When the power is off, a fitter pushes this pin with a blunt tool, using at most 150 N while the oil is at up to 10 bar, to move a solenoid's armature and shift the valve. The pin slides in a 6 mm bore through a steel plug 25.5 mm long; from the plug's inner face, the armature waits 6 mm further in, and the pin must cross 4 mm before touching it, then push it 3.3 mm. Mineral oil stands on the inner side at up to 210 bar, weather on the outer, and a 3.5 x 1.5 mm O-ring must seal between them over the whole movement; the pin must not be blown out or stand proud of the plug, and 20,000 are used a year.

Oil pressure drives the pin outward with 21 × 28.3 = 594 N, so a head on the inner end holds it. The head is 10 mm across and 2 mm thick, which leaves the 4 mm of free travel. I turn the pin from brass bar: it cuts fast, and its open outer end does not rust.

- **Shank:** 5.95 mm across, a sliding fit. It is 25 mm long and ends 0.5 mm inside the plug, safe from knocks.
- **Groove:** 3.6 mm at the root and 2 mm wide, it squeezes the 1.5 mm ring to 1.2 mm, or by 20%. It starts 20 mm from the head, so after 7.3 mm of travel the ring is still well inside the bore.
- **Neck under the ring:** at 210 bar the ring pulls on it with 21 × (28.3 - 10.2) = 380 N, which is 37 MPa.

A 0.5 mm chamfer breaks the outer end.

The model, in FreeCAD:

```python
"""Override pin."""

import FreeCAD as App
import Part
from FreeCAD import Vector

EDGE = 0.5
OVERRIDE_D = 5.95
OVERRIDE_L = 25
HEAD_D = 10
HEAD_L = 2
GROOVE_D, GROOVE_W, GROOVE_Z = 3.6, 2, 20


def rod(d, z0, z1):
    """A cylinder on the z axis."""
    return Part.makeCylinder(d / 2, z1 - z0, Vector(0, 0, z0))


def rims(part, *places):
    """The round edges at each (diameter, z)."""
    return [e for e in part.Edges if isinstance(e.Curve, Part.Circle) for d, z in places
            if abs(e.Curve.Radius - d / 2) < 1e-3 and (e.Curve.Center - Vector(0, 0, z)).Length < 1e-3]


part = rod(HEAD_D, -HEAD_L, 0).multiFuse([
    rod(OVERRIDE_D, 0, GROOVE_Z),
    rod(GROOVE_D, GROOVE_Z, GROOVE_Z + GROOVE_W),
    rod(OVERRIDE_D, GROOVE_Z + GROOVE_W, OVERRIDE_L),
]).removeSplitter()
part = part.makeChamfer(EDGE, rims(part, (OVERRIDE_D, OVERRIDE_L)))

result = part
Part.show(result)
```
